Each wheel of a stair-climbing robot overhangs from a gear case on its own shaft. Please design that shaft; we need 80 a year.

Distances run outward from the chassis wall:
- two 6005 bearings (25 × 47 × 12) at 3 to 15 and 28 to 40
- between them a steel spur gear, 30 mm bore, 11 wide, at 16 to 27
- a lip seal for a 25 mm shaft at 40.5 to 47.5
- an aluminium wheel hub with a 20 mm bore, seated at 50 and bored to 97, held by an M8 screw and a thick washer

The wheel's mid-plane is at 87. Peak torque is 48 N·m, in both directions. Take 400 N radially at the wheel, plus 180 N sideways at 150 mm radius. Gear and bearings are fitted before the shaft goes into its case. The gear side runs in grease and the hub side sees street water.

Torque enters at the gear and leaves at the hub, and the 20 mm stub is the thin place. At the start of its keyseat, 55 mm out, bending is 400 × 32 mm + 180 × 150 mm = 40 N·m. With 48 N·m of torque the combined stress is about 85 MPa before notch effects. 42CrMo4 hardened to 34 HRC has ample reserve.

The diameters step so that parts slide on in order. A 32 mm collar, 1 mm wide, separates the inner bearing from the gear. The gear goes on from outside to a 30.04 mm press seat with a key. The outer bearing follows over the seal track, which is 24.94 mm and so lets it pass, to its 25.01 mm seat.

The hub's key is 36 mm long because aluminium is the softer side: 4,800 N on about 75 mm² is 64 MPa. The end is tapped M8. The shaft is turned, keyseated and hardened, the seal track is induction-hardened, and seats and track are then ground in one set-up so that they run true.

At the shaft's 34 HRC the seal track would be too soft. A lip seal wants at least 45 HRC, and about 55 HRC where street grit reaches it; otherwise the lip wears a groove and lets water in. So the track is induction-hardened to 55 HRC under the seal, from 41 to 48 mm, which 42CrMo4 allows. The hard band ends 2 mm short of the shoulder, and leaves the root of the stub tough. The track is plunge-ground, so that no spiral carries grease or water past the lip. This steel also rusts, so the 2.5 mm gap between seal and hub is packed with water-resistant grease just before the hub goes on. Street water slowly washes it out, and it is renewed whenever the hub is off.

The part in build123d (millimetres):

```python
"""Axle."""

from build123d import *

LEAD_IN = 0.5
CASE_SPLIT = 15
CASE_ROOM = 28
BEARING_BORE = 25
BEARING_W = 12
SEAL_TRACK = BEARING_BORE - 0.06
GEAR_SEAT = 30
GEAR_Z = 16
AXLE_SHOULDER = 50
AXLE_END = 96
AXLE_STUB = 20
GEAR_KEY = (6, 10, 22)
HUB_KEY = (6, 36, 73)
KEY_DEPTH = {5: 3, 6: 3.5}
X = Vector(1, 0, 0)
Z = Vector(0, 0, 1)
CUT = Mode.SUBTRACT


def at_z(z):
    return Plane.XY.offset(z)


def studs(plane, spots, d, length, mode=Mode.ADD):
    with BuildSketch(plane) as sketch:
        with Locations(*spots):
            Circle(d / 2)
    extrude(sketch.sketch, amount=length, dir=plane.z_dir, mode=mode)


def disc(d, z0, z1, mode=Mode.ADD):
    studs(at_z(z0), [(0, 0)], d, z1 - z0, mode)


def outline(points):
    """A polygon; a third number rounds that corner."""
    area = sum(a[0] * b[1] - a[1] * b[0] for a, b in zip(points, [*points[1:], points[0]]))
    with BuildSketch() as sketch:
        Polygon(*[p[:2] for p in (points if area > 0 else points[::-1])], align=None)
        for x, y, *radius in points:
            if radius and radius[0]:
                fillet(sketch.vertices().sort_by_distance((x, y, 0))[0], radius[0])
    return sketch.sketch


def slot(length, width, about=(0, 0), angle=0):
    with BuildSketch() as sketch:
        with Locations(about):
            SlotOverall(length, width, rotation=angle)
    return sketch.sketch


def prism(plane, sketch, length, mode=Mode.ADD):
    extrude(plane * sketch, amount=length, dir=plane.z_dir, mode=mode)


def turned(profile, mode=Mode.ADD):
    """Revolves a list of diameters and heights about z."""
    revolve(Plane.XZ * outline([(d / 2, *rest) for d, *rest in profile]), Axis.Z, mode=mode)


def key_plane(shaft, key):
    return Plane(origin=(shaft / 2 - KEY_DEPTH[key[0]], 0, key[2]), x_dir=Z, z_dir=X)


def keyseat(shaft, key):
    prism(key_plane(shaft, key), slot(key[1], key[0]), key[0], CUT)


AXLE_PROFILE = [
    (BEARING_BORE - 1, CASE_SPLIT - BEARING_W), (BEARING_BORE + 0.01, CASE_SPLIT - BEARING_W + LEAD_IN),
    (BEARING_BORE + 0.01, CASE_SPLIT), (32, CASE_SPLIT), (32, GEAR_Z),  # k6 seat, collar
    (GEAR_SEAT + 0.04, GEAR_Z), (GEAR_SEAT + 0.04, CASE_ROOM - LEAD_IN), (GEAR_SEAT - 1, CASE_ROOM),  # press seat
    (BEARING_BORE + 0.01, CASE_ROOM), (BEARING_BORE + 0.01, CASE_ROOM + BEARING_W),  # k6 seat
    (SEAL_TRACK, CASE_ROOM + BEARING_W), (SEAL_TRACK, AXLE_SHOULDER - 1), (BEARING_BORE - 1, AXLE_SHOULDER),  # track: 55 HRC from 41 to 48
    (AXLE_STUB - 0.03, AXLE_SHOULDER), (AXLE_STUB - 0.03, AXLE_END - 1), (AXLE_STUB - 2, AXLE_END)]
AXLE_THREAD = 22

with BuildPart() as axle:
    turned([(0, AXLE_PROFILE[0][1]), *AXLE_PROFILE, (0, AXLE_END)])
    keyseat(GEAR_SEAT, GEAR_KEY)
    keyseat(AXLE_STUB, HUB_KEY)
    disc(8, AXLE_END - AXLE_THREAD, AXLE_END, CUT)

result = axle.part
```
